- Brings welding current and wire down from a feed head to the contact tip's holder.
- Current: 800 A. Wire: 4.0 to 6.4 mm, sliding through.
- Datum: the lower mouth of the head's socket, which is 20.7 mm across and 38 mm deep. Set screws enter it 6 and 18 mm above the mouth. The wire comes in through an 8.5 mm hole in the socket's floor.
- A brass cable clamp, 20.7 mm bore and 31.75 mm wide, grips the tube with its middle 88 mm below the mouth.
- The holder's shoulder must sit 402 mm below the mouth. Its M14 thread stands 18 mm up from there; the shoulder is 20 mm across.
- Surroundings: arc heat, hot flux, spatter.
- 120 a year.

At 800 A the tube is first a conductor, so it is copper. Drawn tube 20.64 mm outside with a 6.35 mm wall fits the socket and clamp as bought and leaves a 7.9 mm bore, enough for 6.4 mm wire. Only sawing, one tapped end and a countersink at the other remain.

The section is π/4 x (20.64² - 7.94²) = 285 mm². Over the 314 mm from cable clamp to holder that is about 19 µΩ, so 800 A makes some 12 W, which the tube's surface can shed. A wall half as thick would save little and leave nothing to thread.

The length is 428 mm: 402 to the holder's shoulder and 26 up into the socket, which takes it 8 mm past the upper set screw. That leaves 12 mm open between the socket's floor and the tube. The 7.9 mm bore is narrower than the 8.5 mm hole above, so on a square end the wire's end could catch on the edge by 0.3 mm or more. The upper end of the bore therefore has a 60° countersink, 12 mm across. It is 3.5 mm deep and ends short of the upper set screw, which bears 8 mm down.

The lower end is tapped M14, 22 mm deep, so the holder's 18 mm thread never bottoms and its shoulder pulls up hard on the tube's end face. The current is meant to cross at that face.

The model, in build123d:

```python
"""Near contact tube. z = 0 is its upper end, 26 mm above the socket's mouth; the tapped end is at z = -428."""

from math import radians, sin, tan
from build123d import *

PITCH = {3: 0.5, 4: 0.7, 5: 0.8, 6: 1, 8: 1.25, 10: 1.5, 12: 1.75, 14: 2}  # ISO 261
CORE = {3: 2.5, 4: 3.3, 5: 4.2, 6: 5, 8: 6.8, 10: 8.5, 12: 10.2, 14: 12}
MIDDLE = [(0, 0)]
CONTACT_D = 20.637
CONTACT_WALL = 6.35
CONTACT_L = (428, 406)
ENTRY_D = 12  # entry cone for the wire, wider than the 8.5 hole above it
ADD, CUT = Mode.ADD, Mode.SUBTRACT
WAY = {"+X": (1, 0, 0), "-X": (-1, 0, 0), "+Y": (0, 1, 0), "-Y": (0, -1, 0), "+Z": (0, 0, 1), "-Z": (0, 0, -1)}


def spot(axis, point, level):
    """A point (y, z), (x, z) or (x, y) on the plane across that axis."""
    u, v = point
    return {"X": (level, u, v), "Y": (u, level, v), "Z": (u, v, level)}[axis]


def frame(at, z, x=None):
    return Location(Plane(at, x_dir=WAY[x or ("+Z" if z[1] == "X" else "+X")], z_dir=WAY[z]))


def facing(way, points, level, x=None):
    """Places on one face, each with its z along way."""
    return [frame(spot(way[1], point, level), way, x) for point in points]


def outline(*corners):
    """A closed sketch. A corner's third number rounds it, or chamfers it if negative."""
    with BuildSketch(mode=Mode.PRIVATE) as sketch:
        with BuildLine():
            ends = []
            for before, corner, after in zip(corners[-1:] + corners[:-1], corners, corners[1:] + corners[:1]):
                here, size = Vector(corner[:2]), corner[2] if len(corner) > 2 else 0
                back, on = (Vector(before[:2]) - here).normalized(), (Vector(after[:2]) - here).normalized()
                half = radians(back.get_angle(on)) / 2
                run = size / tan(half) if size > 0 else -size
                ends.append((here + back * run, here + on * run))
                if size > 0:
                    ThreePointArc(ends[-1][0], here + (back + on).normalized() * (size / sin(half) - size), ends[-1][1])
                elif size < 0:
                    Line(*ends[-1])
            for (_, start), (end, _) in zip(ends, ends[1:] + ends[:1]):
                if (end - start).length > 1e-6:
                    Line(start, end)
        make_face()
    return sketch.sketch


def revolved(*corners):
    """A solid about z from corners (radius, z)."""
    with BuildPart(mode=Mode.PRIVATE) as solid:
        revolve((Plane.XZ * outline(*corners)).face(), Axis.Z)
    return solid.part


def along(solid, axis, points, start, end, mode):
    with Locations(*facing(("+" if end > start else "-") + axis, points, start)):
        add(solid, mode=mode)


def boss(d, axis, points, start, end, mode=ADD):
    along(Solid.make_cylinder(d / 2, abs(end - start)), axis, points, start, end, mode)


def hole(d, axis, points, start, end):
    boss(d, axis, points, start, end, CUT)


def tapped(d, axis, points, start, end):
    """A blind thread, drilled three pitches deeper."""
    r, core, depth = d / 2, CORE[d] / 2, abs(end - start)
    floor = depth + 3 * PITCH[d]
    along(revolved((0, 0), (r, 0), (r, depth), (core, depth), (core, floor), (0, floor + 0.6 * core)), axis, points, start, end, CUT)


length = CONTACT_L[0]

with BuildPart() as tube:
    boss(CONTACT_D, "Z", MIDDLE, -length, 0)
    hole(CONTACT_D - 2 * CONTACT_WALL, "Z", MIDDLE, -length, 0)
    along(revolved((0, 0), (ENTRY_D / 2, 0), (0, ENTRY_D / 2 / tan(radians(30)))), "Z", MIDDLE, 0, -length, CUT)  # 60 degree countersink
    tapped(14, "Z", MIDDLE, -length, 22 - length)

result = tube.part
```
